Two side bands flank the tipping grille of a cabinet filter fan; this part provides them and hinges the grille. Origin: fan axis, at the collar's back; +z to the room, y up; mm.

- Front: 320 square overall, face at z 6.5. Collar: 307 square, front at z 4.
- Joint with the grille: x ±139 at mid-height, an arc to ±124.5 at y ±147, then straight.
- Grille pins: 3.6 across, at y −156.9, z 3.4, ending at x ±128.5.
- Grille detents: 16 wide at x ±114; they catch behind an edge at y 136.5, z −9.5, and pull with up to 30 N.
- A mat 264 high lifts out through the middle.
- Tray: inside walls at x ±142.3 and, at z −9.5, at y ±139.7; floor at z −28. Its catch ledges, 15 wide, face rearward at z −24; they start 0.5 inside the joint's points (±134.7, −80) and (±130.9, 110) and run 2.2 inward.
- Tabs on the tray's collar, 20 wide at x ±126.5, stand behind the grille's pins: front at z 1.45, lower edge at y −157.7.

It must come off by hand when the grille is open. 10,000 a year.

The grille takes the whole middle of the front, so this part is two side bands that need joining out of sight. Two bars behind the grille do that. They are angles, 4 mm high and 6.5 mm deep, because the upper one takes the detents' pull. They lie 265 mm apart, which lets the 264 mm mat through.

It is moulded in PC-ABS V0 with a straight pull. Four hooks, 14 mm wide, reach back to the tray's ledges with 0.2 mm of play. Their 2 mm barbs face the opening. There the mould can reach them, and a finger can press the hooks outward to free the frame.

A skirt 1.4 mm thick centres the frame between the tray's walls, and ribs rest on the collar. The pivot seats are 3.9 mm wide and open to the back, so the pins drop in before the frame is clipped on. The tray's tabs then close the seats from behind, 0.15 mm clear of the pins. Fine V-grooves, 0.4 mm deep, rib the bands.

CAD program (CadQuery, mm):

```python
"""Front frame."""

from math import asin, degrees, radians, tan
import cadquery as cq

wall, play = 2, 0.15
draft, slight = 1, 0.5  # slight: where faces slide past each other
front, front_t, corner, edge_r = 320, 6.5, 6, 1.5
back = front_t - wall  # back of the face plates
seam_mid, seam_end, seam_gap = 139, 124.5, 0.6  # half widths at the curved joint
seam_y = 147  # beyond it the joint runs straight, so that the grille swings clear
seam_r = (seam_y**2 + (seam_mid - seam_end) ** 2) / (2 * (seam_mid - seam_end))
grooves, groove_span, groove_w, groove_d = 57, 277, 2.5, 0.4
skirt_x, skirt_l, skirt_t, rest_x = 142.2, 279, 1.4, 150
bar_in, bar_out, bar_z, bar_l, bar_end = 132.5, 136.5, -3, 255, 11  # the bars are angles, stiff against the detents
hook_ys = (-80, 110)
hook_w = 14
hook_z = -24.2
barb = 2
blade_z = -9.5
pin_d, pin_l, pivot_in = 3.6, 4, 3.1  # pivot_in: from the face and from the lower edge
pivot_y, pivot_z = pivot_in - front / 2, front_t - pivot_in
rest = 0.5
collar = 307
collar_t = back - rest


def slope(angle):
    return tan(radians(angle))


def facing(z0, z1):
    """The plane at z0 that looks toward z1."""
    return cq.Plane(origin=(0, 0, z0), xDir=(1, 0, 0), normal=(0, 0, z1 - z0))


def prism(points, x0, x1):
    """A section of (y, z) points, drawn out from x0 to x1."""
    return cq.Workplane("YZ", origin=(x0, 0, 0)).polyline(points).close().extrude(x1 - x0)


def leaf(points, width):
    """A section of (y, z) points, drawn out to both sides, with draft toward the back."""
    z0, z1 = max(z for y, z in points), min(z for y, z in points)
    return (
        cq.Workplane(facing(z0, z1))
        .rect(width, 2 * front)
        .extrude(z0 - z1, taper=slight + 0.1)
        .intersect(prism(points, -width, width))
    )


def plate(size, clip, z0, z1):
    """A square with clipped corners, drafted from z0 toward z1."""
    outline = cq.Sketch().rect(size, size).vertices().chamfer(clip).reset()
    return cq.Workplane(facing(z0, z1)).placeSketch(outline).extrude(abs(z1 - z0), taper=draft)


def peg(d, z0, z1, taper=2):
    """A round boss or core, d across at z0 and drafted toward z1."""
    h = abs(z1 - z0)
    cone = cq.Solid.makeCone(d / 2, d / 2 - h * slope(taper), h, cq.Vector(0, 0, z0), cq.Vector(0, 0, z1 - z0))
    return cq.Workplane(obj=cone)


def lens(inset, z0, z1):
    """The room between the side bands, less inset a side at z0, and drafted toward z1."""
    h = abs(z1 - z0)
    disc = peg(2 * (seam_r - inset), z0, z1, slight).translate((seam_mid - seam_r, 0, 0))
    straight = cq.Workplane(facing(z0, z1)).rect(2 * (seam_end - inset), front + 10).extrude(h, taper=slight)
    return (
        cq.Workplane("XY", origin=(0, 0, (z0 + z1) / 2))
        .box(front, front + 10, h)
        .intersect(disc)
        .intersect(disc.rotate((0, 0, 0), (0, 0, 1), 180))
        .union(straight)
    )


def turned(angle):
    return cq.Location((0, 0, 0), (0, 0, 1), angle)


def on_seam(ys):
    """Places on both curved joints at these heights, with Y pointing outward."""
    return [
        turned(turn)
        * cq.Location((seam_mid - seam_r, 0, 0))
        * turned(side * degrees(asin(y / seam_r)) - 90)
        * cq.Location((0, seam_r, 0))
        for y in ys
        for turn, side in ((0, 1), (180, -1))
    ]


def front_shell():
    """The face and its lip, which frame and grille share."""
    return (
        plate(front, corner, 0, front_t)
        .faces(">Z")
        .edges()
        .fillet(edge_r)
        .cut(plate(front - 2 * wall + 0.2, corner - 1, 0, back))
    )


seat_r, bar_mid = pin_d / 2 + play, (bar_in + bar_out) / 2
frame = front_shell()

# Skirt, which centres the frame in the tray, and the ribs that carry the bars
skirt = (
    cq.Workplane(facing(back, blade_z))
    .rarray(2 * skirt_x - skirt_t, 1, 2, 1)
    .rect(skirt_t, skirt_l)
    .extrude(back - blade_z, taper=slight)
)
ribs = (
    cq.Workplane(facing(back, blade_z))
    .rarray(1, 2 * bar_mid, 1, 2)
    .rect(2 * skirt_x - skirt_t, skirt_t)
    .extrude(back - blade_z, taper=slight)
)
frame = frame.union(skirt.union(ribs))
bar_seat = leaf([(-0.5, back), (wall, back), (wall - 0.2, blade_z), (-0.5, blade_z)], bar_end)
for place in on_seam((-bar_in, bar_in)):
    frame = frame.union(cq.Workplane(obj=bar_seat.val().moved(place)))

# Hooks beside the mat; a finger in the opening presses them outward to free the frame
hook = leaf(
    [
        (-0.5, back),
        (wall, back),
        (wall - 0.4, hook_z - 3.3),
        (0.3, hook_z - 3.3),
        (-barb, hook_z - 0.6),
        (-barb, hook_z),
        (-0.5, hook_z),
    ],
    hook_w,
)
for place in on_seam(hook_ys):
    frame = frame.union(cq.Workplane(obj=hook.val().moved(place)))

# Seats for the pivots, open to the back
y0, y1, z, x = pivot_y - pin_d / 2, -collar / 2 - 0.3, pivot_z - 0.8, seam_end + pin_l + wall
frame = frame.union(prism([(y0, z), (y1, z), (y1, back), (y0, back)], -x, x))
seat = (
    cq.Workplane("YZ")
    .center(pivot_y, pivot_z - pin_d)
    .slot2D(2 * pin_d + 2 * seat_r, 2 * seat_r, 90)
    .extrude(seam_end + pin_l + seam_gap, both=True)
)
frame = frame.cut(seat).cut(lens(0, front_t, hook_z))

# Two bars behind the grille
bar = prism(
    [
        (bar_in, blade_z),
        (bar_out, blade_z),
        (bar_out - 0.1, bar_z - 1),
        (bar_out - 0.5, bar_z),
        (bar_mid + 0.1, bar_z),
        (bar_mid, blade_z + wall),
        (bar_in + 0.05, blade_z + wall),
    ],
    -bar_l / 2,
    bar_l / 2,
)
frame = frame.union(bar).union(bar.rotate((0, 0, 0), (0, 0, 1), 180))

# Ribs that rest on the collar
rests = (
    cq.Workplane(facing(back, collar_t))
    .rarray(2 * rest_x, 1, 2, 1)
    .rect(wall / 2, 2 * rest_x)
    .extrude(rest)
)
frame = frame.union(rests)

# Ribbing of the side bands
ribbing = (
    cq.Sketch()
    .rarray(groove_span / (grooves - 1), 1, grooves, 1)
    .polygon([(-groove_w / 2, 0), (0, -groove_d), (groove_w / 2, 0), (0, groove_d), (-groove_w / 2, 0)])
    .reset()
)
frame = frame.cut(
    cq.Workplane("YZ", origin=(0, 0, front_t)).placeSketch(ribbing).extrude(front / 2, both=True)
)

result = frame
```
